Design the inner part of a walking toy's leg. It joins two links, carries the outer shell and stands on the floor.

Origin: the lower link's bar. The upper bar is 17.5 mm above it. Both are 2.6 mm thick, level, with 9.3 mm free between the links' cheeks, and the links tilt 17° each way. The sole belongs 28 mm below the origin, about 7 mm outboard.

The shell comes on from outside. Measure it in axes tilted 15°: s up along the leg, leaning inboard, and h outward. It has two ledges across the leg, s 3.85 to 5.5 and 13.3 to 14.95, each filling h 9.6 to 10.8, with open windows 5.4 mm wide beyond them. Two of its ribs lie just over the upper bar once it is on. Two more, 2.4 mm apart, straddle the core at s -8 to -4 and reach in to h 8. The foot stands in an opening 10.5 mm wide at the shell's lower end.

Normal load is 1.1 N up at the sole; a slip can bring 3.3 N, and the toy falls off tables. Children assemble it without tools. 300,000 a year.

Both bars are held in jaws bored 2.75 mm and 9.15 mm wide, opening up along the leg, so the floor's push drives the lower bar into the closed end. The lower jaw's mouth is 2.3 mm and the 2.6 mm bar snaps through it. The upper mouth is 2.7 mm and needs no force, because the shell's ribs close it.

A 2.2 mm spine joins jaws and foot, thickened to 4.6 mm between the jaws. The spine's edge at h 9.6 is the shell's seat. Two sprung hooks pass through the windows and reach 0.4 mm over the ledges, facing each other, so the shell clicks on by hand.

The foot is 10.2 mm wide and slightly crowned, with pockets from both sides that leave a 2.2 mm web instead of a thick lump that would sink. ABS gives the snaps their spring and stands knocks. Everything is symmetrical about the middle plane, so the mould parts there and needs no slides.

The part in CadQuery (millimetres):

```python
"""Leg core."""

import math
import cadquery as cq

DRAFT = 1.0
PIN_DRAFT = 0.6
CLOSE = 0.15  # running fit of a bar in its jaw, on the diameter
LINK_GAP = 17.5
BAR_D, JAW_R, JAW_W = 2.6, 2.8, 9.15
KNEE_MOUTH = 2.3  # only one arm of the lower jaw springs, so it opens wider than a jaw with two
LEG_LEAN = 15
FOOT_AT, FOOT_R, FOOT_W, FOOT_CROWN = (7.4, -23.3), 4.7, 10.2, 0.8
SHELL_WINDOWS = (16.6, 2.2)
WINDOW_H = 4.4
HOOK, HOOK_H = 0.55, 10.8
XZ = cq.Plane.named("XZ")


def polar(r, angle):
    return r * math.cos(math.radians(angle)), r * math.sin(math.radians(angle))


def rect(x0, x1, y0, y1):
    return [(x0, y0), (x1, y0), (x1, y1), (x0, y1)]


def both(half):
    """Corners on the +y side, from +x to -x, closed by their mirror image."""
    return half + [(x, -y) for x, y in half[::-1]]


def outline(corners, inset=0.0, z=0.0):
    """A closed wire through corners (x, y) or (x, y, radius), moved in by inset."""
    points = [cq.Vector(c[0], c[1], z) for c in corners]
    hand = math.copysign(1, sum(a.cross(b).z for a, b in zip(points, points[1:] + points[:1])))
    arcs = []
    for k, (p, c) in enumerate(zip(points, corners)):
        a, b = (p - points[k - 1]).normalized(), (points[(k + 1) % len(points)] - p).normalized()
        turn = math.atan2(a.cross(b).z, a.dot(b))
        p = p + cq.Vector(-a.y - b.y, a.x + b.x, 0) * (hand * inset / (1 + a.dot(b)))
        r = max(c[2] - inset * hand * math.copysign(1, turn), 0.1) if len(c) > 2 and c[2] else 0
        run = r * math.tan(abs(turn) / 2)
        if r:
            middle = p + (b - a).normalized() * (r * (1 / math.cos(turn / 2) - 1))
            arcs.append((p - a * run, middle, p + b * run))
        else:
            arcs.append((p, p))
    edges = []
    for arc, after in zip(arcs, arcs[1:] + arcs[:1]):
        if len(arc) == 3:
            edges.append(cq.Edge.makeThreePointArc(*arc))
        edges.append(cq.Edge.makeLine(arc[-1], after[0]))
    return cq.Wire.assembleEdges(edges)


def lean(height, draft):
    return abs(height) * math.tan(math.radians(draft))


def prism(corners, z0, z1, on=XZ, draft=DRAFT, inset=0.0):
    """An outline on a plane, drawn from height z0 to z1 and narrowing by its draft."""
    wires = [outline(corners, inset, z0), outline(corners, inset + lean(z1 - z0, draft), z1)]
    return cq.Solid.makeLoft(wires, True).moved(cq.Location(on))


def slab(corners, z0, z1, on=XZ, draft=DRAFT):
    """An outline drawn both ways from a parting on the plane, with draft on both sides."""
    wires = [outline(corners, lean(z, draft), z) for z in (z0, 0, z1)]
    return cq.Solid.makeLoft(wires, True).moved(cq.Location(on))


def barrel(d, z0, z1, on, draft=PIN_DRAFT):
    """A round of diameter d at a parting, with draft toward both ends."""
    profile = [(0, z0), *((d / 2 - lean(z, draft), z) for z in (z0, 0, z1)), (0, z1)]
    turned = cq.Workplane("XZ").polyline(profile).close().revolve(360, (0, 0, 0), (0, 1, 0))
    return turned.val().moved(cq.Location(on))


def snap_jaw(body, z, toward, mouth):
    """Cuts the C-jaw that takes a link's bar at height z; it opens toward that angle, with a lead-in."""
    x, y = polar(1, toward)
    on = cq.Plane((0, 0, z), (x, 0, y), (0, -1, 0))
    opening = both([(4.6, 3.2), (2.2, 3.2), (2.2, mouth / 2 + 0.4), (1.3, mouth / 2), (0, mouth / 2)])
    return (
        body
        .cut(barrel(BAR_D + CLOSE, -JAW_W, JAW_W, on, -PIN_DRAFT))
        .cut(slab(opening, -JAW_W, JAW_W, on, -PIN_DRAFT))
    )


def on_leg(corners):
    """Corners (s, h) of the shell as (x, z) of the core."""
    c, s = polar(1, LEG_LEAN)
    return [(p[1] * c - p[0] * s, p[1] * s + p[0] * c, *p[2:]) for p in corners]


(fx, fz), seat = FOOT_AT, HOOK_H - 1.2
upper, lower = SHELL_WINDOWS[0] - WINDOW_H / 2 + HOOK, SHELL_WINDOWS[1] + WINDOW_H / 2 - HOOK
spine = on_leg([
    (17.6, 5), (17.4, 7.6, 0.5), (upper - 1, 7.6), (upper - 1.2, seat),
    (lower + 1.2, seat), (lower + 1, 6), (-1, 6), (-1.4, 9.6, 0.5),
    (-12, 9, 10), (-20.5, 5.5), (-19, -1.6), (-3, -2.2, 1),
    (0, -2), (0, 2), (4.8, 2.6, 1), (14, 2.6),
])
foot = [
    (fx + 4.4, fz + 7, 1.8),
    (fx - 6.6, fz + 5, 1.8),
    (fx - 3.3, fz - FOOT_R, FOOT_R - 0.5),
    (fx + 3.9, fz - FOOT_R, FOOT_R - 0.5),
]

foot_wires = [outline(foot, FOOT_CROWN * abs(side), side * FOOT_W / 2) for side in (-1, 0, 1)]
core = cq.Workplane(obj=cq.Solid.makeLoft(foot_wires).moved(cq.Location(XZ)))
core = core.union(slab(spine, -1.1, 1.1))
stiffener = on_leg([(-2.5, 2), (0, 2.1), (4.8, 2.7), (14.5, 2.7), (14.5, 5.7), (-2.5, 5.7)])
core = core.union(slab(stiffener, -2.3, 2.3))  # stiffens the spine between the jaws

for z in (0, LINK_GAP):
    on = cq.Plane((0, 0, z), (1, 0, 0), (0, -1, 0))
    core = core.union(barrel(2 * JAW_R, -JAW_W / 2, JAW_W / 2, on))
core = snap_jaw(core, 0, 90 + LEG_LEAN, KNEE_MOUTH)
core = snap_jaw(core, LINK_GAP, 90 + LEG_LEAN, BAR_D + 0.1)
above = on_leg(rect(LINK_GAP * polar(1, LEG_LEAN)[0] + 1.3, 22, 0, 7.5))
core = core.cut(slab(above, -JAW_W, JAW_W, draft=-PIN_DRAFT))

for side in (1, -1):
    core = core.cut(prism(foot, side * 6, side * 1.1, inset=1.7))

for edge, way, root in ((upper, 1, 7), (lower, -1, 5.5)):  # hooks that catch in the shell's windows
    hook = [
        (0.05, root), (0.05, HOOK_H + 0.05), (0.05 - HOOK + 0.1, HOOK_H + 0.05),
        (0.15 - HOOK, HOOK_H + 0.4), (0.4, HOOK_H + 1.5), (1.15, HOOK_H + 1.5), (1.25, root),
    ]
    core = core.union(slab(on_leg([(edge + way * s, h) for s, h in hook]), -2.4, 2.4))

result = core
```
